Up to 0.44 N m at 336 rpm reaches this gearbox shaft through a pressed-on wheel (4.5 mm bore, 6 mm wide, at 29.5 to 35.5 mm from the shaft's front end), and leaves it 5:1 slower through a 55-tooth wheel of normal module 0.5, 15° right-hand, profile shift −0.35, at 20.5 to 28.5 mm and 17.08 mm between axes. Ball bearings of 4 × 13 × 5 mm carry it at 0 to 5 and 36.5 to 41.5 mm, with a 1 mm thrust washer in front of the rear one; from 7.6 to 19.6 mm a large wheel turns past, 5.2 mm from the axis. The yearly need is 6,000.

Eleven teeth give the 5:1 ratio, on a root circle of just 4.8 mm. The pinion is therefore one piece with the shaft: 16MnCr5, turned, hobbed, case-hardened, then ground on journals and wheel seat.

The hob must run out past such small teeth. In front, a neck of 4.75 mm, 7 mm long, lies just below the root circle. Behind, the 4.52 mm wheel seat does the same. Ahead of the neck the shaft thickens to 5.8 mm, which gives the front bearing a shoulder and leaves 2.3 mm to the large wheel.

The tooth force is 0.44/0.00285 = 154 N. It bends the shaft most at the pinion's root circle, with under 150 MPa. The teeth run from 20 to 29.5 mm, so their rear end is the pressed-on wheel's shoulder. That wheel has 0.02 mm of interference.

CAD program (FreeCAD, mm):

```python
"""First countershaft."""

import math
import FreeCAD as App
import Part
from FreeCAD import Vector


def tan(degrees):
    return math.tan(math.radians(degrees))


def polar(radius, degrees):
    return Vector(radius * math.cos(math.radians(degrees)), radius * math.sin(math.radians(degrees)), 0)


class Gear:
    """An involute gear of 20 degrees: normal module, helix (+ is right-handed), profile shift, face width, backlash."""

    def __init__(self, module, teeth, helix, shift, width, backlash):
        self.module = module
        self.teeth = teeth
        self.helix = helix
        self.shift = shift
        self.width = width
        self.backlash = backlash

    @property
    def pitch_r(self):
        return self.module * self.teeth / 2 / math.cos(math.radians(self.helix))

    @property
    def tip_r(self):
        return self.pitch_r + self.module * (1 + self.shift)

    @property
    def root_r(self):
        return self.pitch_r - self.module * (1.25 - self.shift)

    @property
    def twist(self):
        """Degrees that the teeth turn in one millimetre of face."""
        return math.degrees(tan(self.helix) / self.pitch_r)


WHEEL_1 = Gear(0.5, 45, -20, -0.4, 6, 0.03)
PINION_2 = Gear(0.5, 11, -15, 0.35, 9.5, 0.03)
PLATFORM_X = 13
BRACKET_X = 44.5
FIRST_BEARING = (4, 13, 5)
COUNTER_SEAT_L = FIRST_BEARING[2]  # the depth of the front bearing's seat in the housing
THRUST_T = 1
SMALL_PRESS = 0.02
SMALL_BEARING_FIT = 0.004
LEAD_IN = 0.3
GEAR_REAR = BRACKET_X - THRUST_T
WHEEL_1_X = GEAR_REAR - WHEEL_1.width
PINION_2_X = WHEEL_1_X - PINION_2.width
WHEEL_1_BORE = 4.5
FIRST_COLLAR_D = 5.8
FIRST_NECK_D = 4.75
HOB_ROOM = 7


def turned(points):
    """A turned piece, from the (radius, z) corners of its half section."""
    corners = [Vector(r, 0, z) for r, z in points]
    half = Part.Face(Part.makePolygon(corners + corners[:1]))
    return half.revolve(Vector(0, 0, 0), Vector(0, 0, 1), 360)


def stepped(steps, edge=LEAD_IN):
    """The (radius, z) outline of a shaft from its (diameter, z of the step's end) steps, with a chamfer on each outer corner."""
    points, start = [], 0
    sizes = [0, *(d for d, _ in steps), 0]
    for before, (d, end), after in zip(sizes, steps, sizes[2:]):
        first, last = (min(edge, max(d - other, 0) / 4) for other in (before, after))
        points += [(d / 2 - first, start), (d / 2, start + first), (d / 2, end - last), (d / 2 - last, end)]
        start = end
    return [p for p, q in zip(points, [(0, 0), *points]) if math.dist(p, q) > 1e-6]


def tooth_outline(gear):
    """The transverse section, with a tooth on +x."""
    pressure = math.atan(tan(20) / math.cos(math.radians(gear.helix)))
    base_r = gear.pitch_r * math.cos(pressure)
    involute = lambda angle: math.tan(angle) - angle
    at_base = (math.pi / 2 + 2 * gear.shift * tan(20)) / gear.teeth - gear.backlash / 2 / gear.pitch_r + involute(pressure)
    half = lambda r: math.degrees(at_base - involute(math.acos(min(base_r / r, 1))))
    foot_r, pitch = max(base_r, gear.root_r + 0.3 * gear.module), 360 / gear.teeth
    flank = [(r, half(r)) for r in (foot_r, 0.6 * foot_r + 0.4 * gear.tip_r, gear.tip_r)]
    root = (gear.root_r, min(half(foot_r) + math.degrees(0.1 * gear.module / gear.root_r), 0.45 * pitch))
    edges = []
    for k in range(gear.teeth):
        rise, fall = ([polar(r, k * pitch + side * a) for r, a in (root, *flank)] for side in (-1, 1))
        edges += [
            Part.makeLine(rise[0], rise[1]),
            Part.Arc(rise[1], rise[2], rise[3]).toShape(),
            Part.Arc(rise[3], polar(gear.tip_r, k * pitch), fall[3]).toShape(),
            Part.Arc(fall[3], fall[2], fall[1]).toShape(),
            Part.makeLine(fall[1], fall[0]),
            Part.makeLine(fall[0], polar(root[0], (k + 1) * pitch - root[1])),
        ]
    return Part.Wire(edges)


def teeth(gear, z=0.0):
    """The toothed cylinder from z upward."""
    spine = Part.Wire([Part.makeLine(Vector(0, 0, 0), Vector(0, 0, gear.width))])
    helix = Part.makeHelix(360 / abs(gear.twist), gear.width, 1, 0, gear.twist < 0)
    sweep = Part.BRepOffsetAPI.MakePipeShell(spine)
    sweep.setAuxiliarySpine(helix, True, 0)
    sweep.add(tooth_outline(gear))
    sweep.build()
    sweep.makeSolid()
    return sweep.shape().translated(Vector(0, 0, z))


def from_start(start, steps):
    return [(d, end - start) for d, end in steps]


COUNTER_X = PLATFORM_X - COUNTER_SEAT_L
FIRST_STEPS = from_start(COUNTER_X, [
    (FIRST_BEARING[0] + SMALL_BEARING_FIT, PLATFORM_X), (FIRST_COLLAR_D, PINION_2_X - HOB_ROOM), (FIRST_NECK_D, PINION_2_X), (2 * PINION_2.tip_r, WHEEL_1_X),
    (WHEEL_1_BORE + SMALL_PRESS, GEAR_REAR - 0.2), (FIRST_BEARING[0] + SMALL_BEARING_FIT, BRACKET_X + COUNTER_SEAT_L)])


def blank(gear, z=0.0, edge=LEAD_IN):
    """A gear's blank; it passes the tips, so that only its chamfers cut the teeth."""
    r, top = gear.tip_r, z + gear.width
    return turned([(r - edge, z), (r + 0.1, z + edge + 0.1), (r + 0.1, top - edge - 0.1), (r - edge, top), (0, top), (0, z)])


steps = FIRST_STEPS
gear = PINION_2
z = PINION_2_X - COUNTER_X

outline = stepped(steps)
before, behind = [p for p in outline if p[1] < z + 1e-6][:-1], [p for p in outline if p[1] > z + gear.width - 1e-6][1:]
shaft = teeth(gear, z).common(blank(gear, z))
for points in (before, behind):
    shaft = shaft.fuse(turned([(0, points[0][1]), *points, (0, points[-1][1])]))

result = shaft
Part.show(result)
```
